A robot pedestal stands on four square posts, and each post's outer corner needs a brace down to the floor plate. Datum is the point where that corner meets the plate. The corner rises 1,571 mm, cap included, to the underside of a shim. Diagonally outward, the floor anchor stands at 395 mm, under a washer 60 mm across that must stay free. A hard stop of the arm pulls on that anchor with about 27 kN. Some of the braces also carry a guard hose, 124 mm across, along their outer edge, so that the suction duct doesn't chafe. It is tied on at 300 and 1,060 mm up that edge, with cable ties 8 mm wide. Everything is welded, then painted. 1,600 a year.

This is a flat plate standing on edge, so I cut it from 20 mm S235 and weld it to the post and the floor plate. Nothing is bent.

At the foot it reaches out 212 mm. The free stretch of floor plate between support and anchor drops from 395 to 183 mm, and the toe stays well clear of the washer. Upward it narrows in one straight line to 16 mm at the top, because the load it passes on grows toward the floor. It runs the full 1,571 mm, so the guard hose has a straight edge to lie on.

The two tie holes are 30 mm across, with their middles 36 mm in from the slanted edge. That leaves 21 mm of steel outside each hole, and room to thread a tie by hand. All four fins get the holes, so one cutting program serves them all.

CAD program (CadQuery, mm):

```python
"""Fin, drawn lying flat: X runs outward from the post's corner, and Y up along it. The datum is at (0, 0, FIN_T / 2)."""

import math
import cadquery as cq

PEDESTAL_H = 1640
STOCK = 3  # milled off the pedestal's top plate

FLOOR_T = 30
TOP_T = 40 - STOCK
SHIM_T = 2
FRAME_H = PEDESTAL_H - FLOOR_T - TOP_T - SHIM_T
FIN_T, FIN_TOP, FIN_FOOT = 20, 16, 212
FIN_LEAN = math.degrees(math.atan2(FIN_FOOT - FIN_TOP, FRAME_H))
FIN_EDGE = cq.Location((FIN_FOOT, 0, 0), (0, 0, 1), FIN_LEAN)  # its Y runs up the slanted edge
GUARD_TIES = (300, 1060)
TIE_HOLE = 30
TIE_INSET = 36

ties = [(FIN_EDGE * cq.Location((-TIE_INSET, y, 0))).toTuple()[0][:2] for y in GUARD_TIES]

result = (
    cq.Workplane("XY")
    .polyline([(0, 0), (FIN_FOOT, 0), (FIN_TOP, FRAME_H), (0, FRAME_H)])
    .close()
    .pushPoints(ties)
    .circle(TIE_HOLE / 2)
    .extrude(FIN_T)
)
```
